- Closes an oil port on a large diffusion pump. One port fills the pump with silicone oil, the other drains it. Each plug comes out for every oil change and must seal again by hand tools.
- Port: mild steel boss, 34 mm across, with a flat outer face. M20 × 1.5 thread, 17 mm deep from that face.
- Seal: an O-ring of 24 × 2.5 mm lies in a groove in the boss's face, 24 mm inside, 30.6 mm outside and 1.9 mm deep. The plug closes the groove.
- Load: one bar from outside, vacuum and oil vapour within.
- The seal runs at an estimated 160 °C. The outside stands in plant air.
- 120 a year, two to a pump.

The port asks for a flat face pressed on an O-ring and a thread that never stops that face short.

I turn the plug from 32 mm hexagon bar, so the spanner flats come with the stock. The bar size follows from the groove: 32 mm covers its 30.6 mm with 0.7 mm to spare at each flat, where a 30 mm bar would leave it open. The head is 12 mm thick.

Under the head the shank is relieved to 18 mm over 3 mm, just below the thread's root. The thread can then run fully in and the head seats on the boss, which squeezes the ring by (2.5 − 1.9) / 2.5 = 24%. The shank is 14 mm long, so it cannot bottom in the 17 mm thread. A 1.2 mm chamfer starts it.

The sealing face must stay free of paint, and bare mild steel would rust there in plant air. I use stainless steel 304.

CAD program (build123d, mm):

```python
"""Oil plug."""

from build123d import *

M20 = (20, 1.5, 17)
PLUG_AF, PLUG_HEAD, PLUG_L, PLUG_RELIEF = 32, 12, 14, (18, 3)
CUT = Mode.SUBTRACT


def turned(outside, inside=None):
    """Revolves rows of (radius, height), both listed upward."""
    inside = inside or [(0, outside[0][1]), (0, outside[-1][1])]
    with BuildPart() as p:
        with BuildSketch(Plane.XZ):
            Polygon(*outside, *inside[::-1], align=None)
        revolve(axis=Axis.Z)
    return p.part


def hexagon(af, t, bore=0):
    with BuildPart() as p:
        with BuildSketch():
            RegularPolygon(af / 2, 6, major_radius=False)
            if bore:
                Circle(bore / 2, mode=CUT)
        extrude(amount=t)
    return p.part


r, (neck, relief) = M20[0] / 2, PLUG_RELIEF
with BuildPart() as p:
    add(hexagon(PLUG_AF, PLUG_HEAD))
    add(turned([(r - 1.2, -PLUG_L), (r, 1.2 - PLUG_L), (r, -relief), (neck / 2, -relief), (neck / 2, 0)]))

result = p.part
```
